Under the rear of a cleaning robot a wet pad is lowered onto hard floors and raised over carpet. This part carries the pad. Datum: the robot's middle, 272 mm behind its front; x across, y back, z from the underside of the chassis, with the part raised.

- Pad: 3 mm thick, held by two strips of hook tape, 180 x 10 x 1. Raised, it must stay above z -10; travel is 21 down.
- Room: x ±137, y 1 to 73, below z 0.
- Lift screw M4 at (0, 30), ending at z -2, in a well 14 mm wide up to z 28. It runs in a brass insert, 5 across and 6 long, top at z 26.
- Two 5 mm steel guide pins at (±79, 52), pressed in; the wells there are 9.2 wide up to z 6.5.
- Water drips at (-21, 20) in bursts of 45 ml/min and must spread over at least 200 mm.
- The screw pushes up to 40 N. Low edges must not catch it.
- 50,000 a year.

Pad, screw, pins and water all meet here, and one ABS moulding serves them. It is a shallow tray, 250 x 61 mm, with a 2.5 mm floor at z -4. That puts the raised pad's underside at z -7. The rim slopes all round at about 45 degrees, so the tray rides up on a low edge.

Little height is left under the chassis, so the stiffening ribs are only 1.2 high and run the long way. Two of them form a gutter 6 wide and 1.9 deep under the drip. Bursts fill it from end to end, and eight 1 mm holes, 30 apart, wet the pad over 210 mm.

A tower of 8.6 mm rises into the screw's well with the insert at its top, and is open below so that the screw can pass. The insert's hole is 4.6 mm wide, 0.4 less than the insert, which is sunk in hot so that the plastic sets round its knurls. In a hole of 5 mm, as wide as the insert itself, the knurls would have nothing to bite, and the screw could turn the insert or pull it out. The guide pins sit 8.4 deep in bosses of the same width. The tape lies in recesses 0.8 deep, with its hooks standing 0.2 proud to grip the pad.

The part in CadQuery (millimetres):

```python
"""Mop carrier, raised. Here y counts from the robot's front and z from the floor, so the brief's datum is at y 272, z 27."""

import math
import cadquery as cq

WALL = 2.5
RIB_DRAFT = 0.6
SIDES = (1, -1)  # left, right
SKIRT_Z = 27
BUSH_PRESS = 0.06
NOZZLE_Y = 292
MOP_X, MOP_Y0, MOP_Y1, MOP_RAMP, PAD_Z, PAD_T, LIFT_Y, LIFT_ROOF_Z = 125, 275, 336, 3.2, 20, 3, 302, 55
GUIDES, GUIDE_D, GUIDE_Z = [(s * 79, 324) for s in SIDES], 5, (33.5, 54)
TAPE, TAPE_Y, DRIP_X = (180, 10, 1), (284.5, 318), range(-105, 106, 30)


def tiers(*rows):
    """A ruled loft through (outline, z) rows."""
    wires = [outline.val().moved(cq.Location(cq.Vector(0, 0, z))) for outline, z in rows]
    return cq.Workplane(obj=cq.Solid.makeLoft(wires, True))


def bore(x, y, d, z0, z1, lead=0.3):
    """A hole from z0 down to z1 with a lead-in chamfer at z0."""
    return (
        cq.Workplane("XZ")
        .polyline([(0, z0), (d / 2 + lead, z0), (d / 2, z0 - lead), (d / 2, z1), (0, z1)])
        .close()
        .revolve(360, (0, 0), (0, 1))
        .translate((x, y, 0))
    )


def boss(x, y, z0, z1, d):
    """A drafted round with its size at its upper end z1."""
    h = z1 - z0
    foot = d / 2 + h * math.tan(math.radians(RIB_DRAFT))
    return cq.Workplane(obj=cq.Solid.makeCone(foot, d / 2, h, cq.Vector(x, y, z0), cq.Vector(0, 0, 1)))


def mop_outline(inset=0):
    x, y0, y1 = MOP_X - inset, MOP_Y0 + inset, MOP_Y1 - inset
    r0, r1 = 8 - inset, 45 - inset
    return (
        cq.Workplane("XY")
        .moveTo(r0 - x, y0)
        .lineTo(x - r0, y0)
        .tangentArcPoint((x, y0 + r0), relative=False)
        .lineTo(x, y1 - r1)
        .tangentArcPoint((x - r1, y1), relative=False)
        .lineTo(r1 - x, y1)
        .tangentArcPoint((-x, y1 - r1), relative=False)
        .lineTo(-x, y0 + r0)
        .tangentArcPoint((r0 - x, y0), relative=False)
        .close()
    )


MOP_Z, NUT_Z = PAD_Z + PAD_T, LIFT_ROOF_Z - 2
TAPE_Z = MOP_Z - 0.2
PIN_FOOT = MOP_Z + 1.6

top, ribs, end = MOP_Z + WALL, SKIRT_Z - 0.3, DRIP_X[-1] + 2

# a shallow tray, whose edge is a ramp all round
part = tiers((mop_outline(MOP_RAMP), MOP_Z), (mop_outline(0.05), MOP_Z + MOP_RAMP), (mop_outline(), SKIRT_Z))
part = part.cut(tiers((mop_outline(MOP_RAMP), top), (mop_outline(1.8), SKIRT_Z)))
rib_y = (NOZZLE_Y - 3.8, NOZZLE_Y + 3.8, LIFT_Y + 2, *TAPE_Y[1:], GUIDES[0][1])
part = part.union(
    cq.Workplane("XY", origin=(0, 0, top))
    .pushPoints([(0, y) for y in rib_y])
    .rect(2 * MOP_X, 1.6)
    .extrude(ribs - top)
    .intersect(mop_outline(1.5).extrude(ribs - top).translate((0, 0, top)))
)

# The pump doses in bursts of 45 ml a minute, which fill the gutter, for its eight holes pass only 40.
part = part.union(
    cq.Workplane("XY", origin=(0, 0, top))
    .pushPoints([(s * (end + 0.8), NOZZLE_Y) for s in SIDES])
    .rect(1.6, 6)
    .extrude(ribs - top)
)
part = part.cut(
    cq.Workplane("XY", origin=(0, NOZZLE_Y, top - 0.7)).rect(2 * end, 6).extrude(SKIRT_Z - top + 0.7)
)
part = part.cut(
    cq.Workplane("XY").pushPoints([(x, NOZZLE_Y) for x in DRIP_X]).circle(0.5).extrude(30)
)

# the nut's tower, its hole 0.4 under the insert that is sunk in hot, the guide pins' seats, and recesses for the hook tape
part = part.union(boss(0, LIFT_Y, top - 1, NUT_Z, 8.6))
for x, y in GUIDES:
    part = part.union(boss(x, y, top - 1, GUIDE_Z[0] - 0.5, 8.6))
part = part.cut(cq.Workplane("XY", origin=(0, LIFT_Y, NUT_Z)).circle(4.6 / 2).extrude(-6))
part = part.cut(boss(0, LIFT_Y, MOP_Z, NUT_Z - 5, 4.5))
for x, y in GUIDES:
    part = part.cut(bore(x, y, GUIDE_D - BUSH_PRESS, GUIDE_Z[0] - 0.5, PIN_FOOT))
part = part.cut(
    cq.Workplane("XY", origin=(0, 0, MOP_Z))
    .pushPoints([(0, y) for y in TAPE_Y])
    .rect(TAPE[0] + 0.6, TAPE[1] + 0.6)
    .extrude(TAPE_Z + TAPE[2] - MOP_Z)
)

result = part
```
